The first gear of a micro servo sits on the motor's 1 mm shaft and drives a steel wheel of 49 teeth, module 0.2, 20 degrees, profile shift -0.5 and 10.04 mm over the tips, whose teeth are thinned by 0.02 mm to give all the backlash and whose axis is 5.9 mm away. From the motor's front face, a boss ends at 0.6 mm, a straight knurl 1.08 mm across runs from 0.8 to 1.6, the wheel's face lies at 1.9 to 2.6 and the shaft ends at 3.3; the motor enters the case with this gear already on, through a 4.02 mm hole. It turns at up to 25,000 rpm in grease, passes 2.45 N mm when stalled, must give a ratio of 4.9, and is needed 100,000 times a year.

A ratio of 4.9 to 49 teeth means ten teeth. Unshifted, ten would be undercut; a shift of +0.5 avoids that, matches the wheel and keeps the 5.9 mm centres.

The teeth are 2.56 mm over their tips and leave only 0.34 mm of steel over the bore. Pressing that onto a knurl would swell them. So the grip is moved to a plain hub below, 2.6 mm across and 0.8 long, exactly over the knurl, with 0.8 mm of wall. Under the teeth the 1 mm bore only guides.

Teeth this small, in this number, suit metal injection moulding, with the bore sized afterwards. The steel is 16MnCr5 left soft, so that the knurl can bite; the tooth force is only 2.45 N. The teeth are 1.4 mm long against the wheel's 0.7, so they cover it with 0.3 mm to spare below and 0.4 above. Hub and teeth both pass the 4.02 mm hole.

The part in build123d (millimetres):

```python
"""Motor pinion. The knurl of the motor's shaft bites into its thick, plain hub; under the teeth the shaft only guides it, so they don't swell.
z = 0 is the hub's underside, 0.8 mm out from the motor's front face; z points to the shaft's end."""

import math
from functools import cache
from typing import NamedTuple
from build123d import *

FIT = 0.05
MOUTH = 0.15
PRESSURE_ANGLE, TOOTH_DEPTH = math.radians(20), 2.2  # the depth in modules


class Gear(NamedTuple):
    module: float
    teeth: int
    shift: float
    addendum: float
    thinning: float

    @property
    def pitch_d(self):
        return self.module * self.teeth

    @property
    def tip_d(self):
        return self.module * (self.teeth + 2 * (self.addendum + self.shift))

    @property
    def root_d(self):
        return self.tip_d - 2 * TOOTH_DEPTH * self.module


PINION_FORM = (0.5, 0.9, 0)
FINE = 0.2
MOTOR_PINION = Gear(FINE, 10, *PINION_FORM)
FACE_FIRST = 1.4
HUB_D, HUB_LONG = 2.6, 0.8  # under the motor pinion's teeth
MOTOR_SHAFT_D = 1
UP = (Align.CENTER, Align.CENTER, Align.MIN)


def section(points):
    """A closed (radius, z) outline, to be revolved about z."""
    with BuildSketch(Plane.XZ) as outline:
        with BuildLine():
            Polyline(*points, close=True)
        make_face()
    return outline.sketch


def bore(d, long):
    """A through hole from z = 0 upward, with a lead-in below and a broken edge above."""
    r = d / 2
    with BuildPart() as hole:
        revolve(section([(0, 0), (r + MOUTH, 0), (r, MOUTH), (r, long - FIT), (r + FIT, long), (0, long)]), Axis.Z)
    return hole.part


def flank_angle(gear, radius):
    """Half the angle, in degrees, that a tooth takes up at this radius."""
    thick = gear.module * (math.pi / 2 + 2 * gear.shift * math.tan(PRESSURE_ANGLE)) - gear.thinning
    roll = math.acos(min(gear.pitch_d / 2 * math.cos(PRESSURE_ANGLE) / radius, 1))
    return math.degrees(thick / gear.pitch_d + math.tan(PRESSURE_ANGLE) - PRESSURE_ANGLE - math.tan(roll) + roll)


def polar(radius, angle):
    return radius * math.cos(math.radians(angle)), radius * math.sin(math.radians(angle))


@cache
def tooth_outline(gear):
    """All involute teeth of a gear, with fully rounded roots; the first stands on +x."""
    root, tip, step = gear.root_d / 2, gear.tip_d / 2, 360 / gear.teeth
    foot = max(root + gear.module / 2, gear.pitch_d / 2 * math.cos(PRESSURE_ANGLE))
    flank = [(r, flank_angle(gear, r)) for r in (foot + (tip - foot) * (k / 4) ** 2 for k in range(5))]
    foot_angle, tip_angle = flank[0][1], flank[-1][1]
    with BuildSketch() as outline:
        with BuildLine():
            for middle in (k * step for k in range(gear.teeth)):
                for side in (-1, 1):
                    for stretch in (flank[:3], flank[2:]):
                        ThreePointArc(*[polar(r, middle + side * a) for r, a in stretch])
                CenterArc((0, 0), tip, middle - tip_angle, 2 * tip_angle)
                ThreePointArc(polar(foot, middle + foot_angle), polar(root, middle + step / 2), polar(foot, middle + step - foot_angle))
        make_face()
    return outline.sketch


with BuildPart() as part:
    Cylinder(HUB_D / 2, HUB_LONG, align=UP)
    extrude(tooth_outline(MOTOR_PINION), amount=HUB_LONG + FACE_FIRST)
    add(bore(MOTOR_SHAFT_D, HUB_LONG + FACE_FIRST), mode=Mode.SUBTRACT)

result = part.part
```
